Tightening a track on this small vehicle means drawing its rear axle back inside a beam. This part holds the axle in there; 100 a year, two per vehicle. Distances are forward from the beam's open end, and sideways from its centre line.

- Beam: welded steel tube, 18 x 18 mm inside with 1 mm corner radii. A seam bead up to 0.6 mm high runs along the middle of its top or bottom wall.
- Axle: a 4 mm stud crossing horizontally on the centre line. It travels from 6 to 20 mm through slots in both side walls.
- The axle's nut clamps both walls onto this part with about 1,250 N.
- An M4 screw draws the part back. It runs lengthwise, 5 mm inboard and 5 mm above the centre line (below it on the other side of the vehicle), and reaches 22 mm in.
- An end cap fills the first 1 mm.
- Track pull up to 144 N. Damp.

The nut must squeeze the walls onto something solid, so the block nearly fills the tube: 17.8 mm square, leaving 0.1 mm a side for the walls to close. Corners of 1.5 mm radius clear the tube's 1 mm ones. A groove 1 mm deep along both top and bottom passes over the seam, whichever way up the tube was welded.

With the axle fully back at 6 mm and the cap taking the first millimetre, 5 mm is left behind the axle. Its 4.1 mm cross hole therefore sits 4.5 mm from the rear face. The screw's M4 thread runs right through the 18 mm length, because the screw comes out in front when the axle is back. With the axle forward, 6.5 mm of screw is still engaged. Thread and axle hole pass each other with 0.95 mm of metal between them.

Aluminium 6061-T6, milled and drilled, suits the small number. One shape, turned over, serves both sides.

CAD program (CadQuery, mm):

```python
"""Tension block. Z runs along the beam from the block's rear face; the axle passes along Y."""

import cadquery as cq

SLIDER, SLIDER_R, SLIDER_L, SLIDER_BACK, SLIDER_HOLE = 17.8, 1.5, 18, 4.5, 4.1
DRAW_SCREW = 4
DRAW_OFFSET = 5
SEAM_GROOVE_R, SEAM_GROOVE_DEPTH = 6, 1  # block and cap pass over the tube's inner weld seam, which lies in the beam's top or bottom wall
SEAM_GROOVES = [(way * (SLIDER / 2 + SEAM_GROOVE_R - SEAM_GROOVE_DEPTH), 0) for way in (1, -1)]

block = (
    cq.Workplane("XY")
    .box(SLIDER, SLIDER, SLIDER_L, centered=(True, True, False))
    .edges("|Z")
    .fillet(SLIDER_R)
)
grooves = cq.Workplane("XY").pushPoints(SEAM_GROOVES).circle(SEAM_GROOVE_R).extrude(SLIDER_L)
draw_hole = cq.Workplane("XY").center(DRAW_OFFSET, DRAW_OFFSET).circle(DRAW_SCREW / 2).extrude(SLIDER_L)
axle_hole = (
    cq.Workplane("XZ", origin=(0, 0, SLIDER_BACK))
    .circle(SLIDER_HOLE / 2)
    .extrude(SLIDER, both=True)
)

result = block.cut(grooves).cut(draw_hole).cut(axle_hole)
```
